Four legs on the left of a toy spider wave as its wheel turns. One sliding part has to rock them all, with neighbours leaning opposite ways, about 7° each way.

Datum: wheel axle; positions rearward.

- Drive: an eccentric on the wheel, 7 mm in diameter, 2 mm throw.
- Leg shafts: 4.6 mm in diameter, 3.5 mm above the axle, at −60.75, −31.25, −10.75 and +10.75 mm. They may guide the part.
- Each shaft has an arm with a 2 mm pin, 9.5 mm from its axis and level with it: rearward on the first and last shafts, forward on the middle two.
- Room: a gap 1.7 mm wide between a wall and the shafts' collars. The shafts are pushed in from outside once the part is in place.
- Nothing else stops a leg from turning. A knock on the front toe puts about 9 N up or down on its pin.
- Dry running; 100,000 a year.

A flat strip, 1.2 mm thick, fits the gap and needs no slides in its mould. Acetal slides on the shafts without grease and springs back after a knock.

The eccentric works in a fork 7.2 mm wide, open below, and moves the strip 4 mm a turn. Three level slots ride on the rear three shafts and guide it. Four slots at a slope of 0.56 turn that stroke into lift at the arm pins: 2 × 0.56 / 9.5 is about 7°. The front two slope one way and the rear two the other. With the arms pointing as they do, neighbouring legs lean opposite ways.

The front pin lies 20 mm beyond the nearest guide, so 9 N there bends the strip with 180 N mm. The bar is therefore 7 mm deep, which leaves 1.1 mm above and below each guide slot. Over the fork a 2.3 mm bridge remains. Chamfers on the outer face lead the shafts and pins in.

The model, in OpenSCAD:

```openscad
// Left link.

$fn = 96;

PLAY = 0.2;
LEG_Y = [-49.5, -20, 0.5, 22];
LEG_Z = 11.5;
AXLE_Y = (LEG_Y[2] + LEG_Y[3]) / 2;
TYRE_D = 16;
AXLE_Z = TYRE_D / 2;
THROW = 2;
ECCENTRIC_D = 7;
LINK_X = [17.2, 18.4];
LINK_WEB = 1.1;
FORK_Z = [5, 16];
PRONG = 2;
ARM = 9.5;
ARM_PIN_D = 2;
SLANT = 0.56;
ARM_WAYS = [1, -1, -1, 1];
SLANTS = [SLANT, SLANT, -SLANT, -SLANT];  // the middle arms point forward, clear of the wheel
JOURNAL_D = 4.6;
LINK_BAR = JOURNAL_D + PLAY + 2 * LINK_WEB;  // the link keeps this depth all along but at the fork: a fall on a toe bends it
LEAD_IN = 0.25;
eps = 0.01;

gap = ECCENTRIC_D + PLAY;
travel = 2 * THROW + PLAY;

// each slot: place, distance between its end centres, width, angle
guides = [for (i = [1:3]) [LEG_Y[i], travel, JOURNAL_D + PLAY, 0]];
cams = [for (i = [0:3])
    [LEG_Y[i] + ARM_WAYS[i] * ARM, travel * norm([1, SLANTS[i]]), ARM_PIN_D + PLAY, atan(SLANTS[i])]];

module slot(length, width) {
    hull()
        for (x = [-length / 2, length / 2])
            translate([x, 0])
                circle(d = width);
}

module lead_in(length, width) {
    hull()
        for (x = [-length / 2, length / 2])
            translate([x, 0, -eps])
                cylinder(h = LEAD_IN + 2 * eps, r1 = width / 2 + LEAD_IN + eps, r2 = width / 2 - eps);
}

module outline() {
    translate([(cams[0][0] + cams[3][0]) / 2, 0])
        slot(cams[3][0] - cams[0][0] - travel, LINK_BAR);
    translate([AXLE_Y, (FORK_Z[0] + FORK_Z[1]) / 2 - LEG_Z])
        offset(r = 1) offset(delta = -1)
            square([gap + 2 * PRONG, FORK_Z[1] - FORK_Z[0]], center = true);
    for (s = cams)
        translate([s[0], 0])
            rotate(s[3])
                slot(s[1], s[2] + 2 * LINK_WEB);
}

// It slides on the leg shafts, and its fork straddles the wheel's eccentric. It lies flat, with its outer face and the slots' lead-ins
// at z = 0. The left link's x points forward and its y up, from a point 11.25 mm ahead of the wheel axle and 3.5 mm above it.
module left_link() {
    mirror([1, 0, 0])
        difference() {
            linear_extrude(LINK_X[1] - LINK_X[0])
                difference() {
                    outline();
                    for (s = concat(guides, cams))
                        translate([s[0], 0])
                            rotate(s[3])
                                slot(s[1], s[2]);
                    translate([AXLE_Y, AXLE_Z + THROW + PLAY / 2 - LEG_Z - 5])
                        rotate(90)
                            slot(10, gap);
                }
            for (s = concat(guides, cams))
                translate([s[0], 0, 0])
                    rotate(s[3])
                        lead_in(s[1], s[2]);
        }
}

left_link();
```
